The switchgear at the rear of a wafer stepper's cabinet needs an upright wall between base plate and deck, 662 mm apart, in a dry indoor bay 644 mm wide. Measured across from the bay's near wall and up from the base, it carries two breakers centred at (386, 410) and (531, 410), each with M6 screws 87 mm above and below its centre, a mounting rail with M4 screws at (124, 192) and (524, 192), and an M6 earth stud at (581, 102), about 6 kg in all and fitted from the front. A splash tunnel for the water hoses, 190 mm wide and 77 mm high inside, meets the foot of the wall centred at 386, cables up to 10 mm thick pass along both sides of the bay, and 120 walls are needed a year.

The wall has to hold about 6 kg of switchgear and let hoses and cables through. A flat blank does both, so I cut it by laser from DC01 sheet and paint it; at 120 a year it needs no tool of its own.

The sheet is 3 mm thick because the screws thread straight into it. M6 gets three turns and M4 four, so nobody has to hold nuts behind the plate.

It is 662 mm high, so that it meets base and deck and can be welded to both. Its width is only 550 mm. That leaves 56 mm at the near wall and 38 mm at the other for cables up to 10 mm thick, without more holes and grommets.

The notch in the lower edge is 190 x 77 mm, the same as the inside of the splash tunnel. The hoses pass without a step to rub on, and the tunnel's end is backed by plate.

CAD program (CadQuery, mm):

```python
"""Breaker plate, about its middle, which lies 331 across from the bay's near wall and 331 up from the base; x runs across and y up.

The places below count across from 4 outside that wall, and up from the floor, 88 under the base's top. Those with a minus across are seen from the switchgear's side.
"""

import cadquery as cq

DECK = 3
UNIT_EAR = 24


def span(size):
    return -size / 2, size / 2


def middle(rect):
    return (rect[0] + rect[1]) / 2, (rect[2] + rect[3]) / 2


def extent(rect):
    return rect[1] - rect[0], rect[3] - rect[2]


def grid(us, vs):
    return [(u, v) for u in us for v in vs]


def shifted(points, places):
    return [(u + du, v + dv) for du, dv in places for u, v in points]


def reverse(points):
    """Places seen from the switchgear's side, as they lie seen from the back."""
    return [(-u, v) for u, v in points]


def within(rect, points):
    """The points as measured from the rectangle's middle."""
    return [(u - middle(rect)[0], v - middle(rect)[1]) for u, v in points]


def ears(size):
    """The two screws of a bought unit of that size."""
    return grid([0], span(size[1] + UNIT_EAR))


SILL, BASE_THICK = 80, 8
BASE_TOP = SILL + BASE_THICK
BREAKER_HANDLES = grid((-535, -390), [498])
MIXING_DECK = 753
BREAKER_PLATE = (60, 610, BASE_TOP, MIXING_DECK - DECK)
BREAKER = (90, 150, 100)
HOSE_ARCH = (295, 485, BASE_TOP, 165)
HAT_RAIL_LENGTH = 460
POWER_ROW, STARTER_ROW, RELAY_ROW = 280, 1580, 1840
HAT_RAILS = grid([-328], (POWER_ROW, STARTER_ROW, RELAY_ROW))
HAT_RAIL_SCREWS = grid(span(HAT_RAIL_LENGTH - 60), [0])
EARTH_STUD = (-585, 190)

holes = {6: [*shifted(ears(BREAKER), BREAKER_HANDLES), EARTH_STUD], 4: shifted(HAT_RAIL_SCREWS, HAT_RAILS[:1])}

# A flat blank about its middle, its back on z = 0; the switchgear sits on the face at z = -3.
result = (
    cq.Workplane("XY")
    .rect(*extent(BREAKER_PLATE))
    .extrude(-DECK)
    .pushPoints(within(BREAKER_PLATE, [middle(HOSE_ARCH)]))
    .rect(*extent(HOSE_ARCH))
    .cutBlind(-DECK)
)

for diameter, points in holes.items():
    result = result.pushPoints(within(BREAKER_PLATE, reverse(points))).hole(diameter)
```
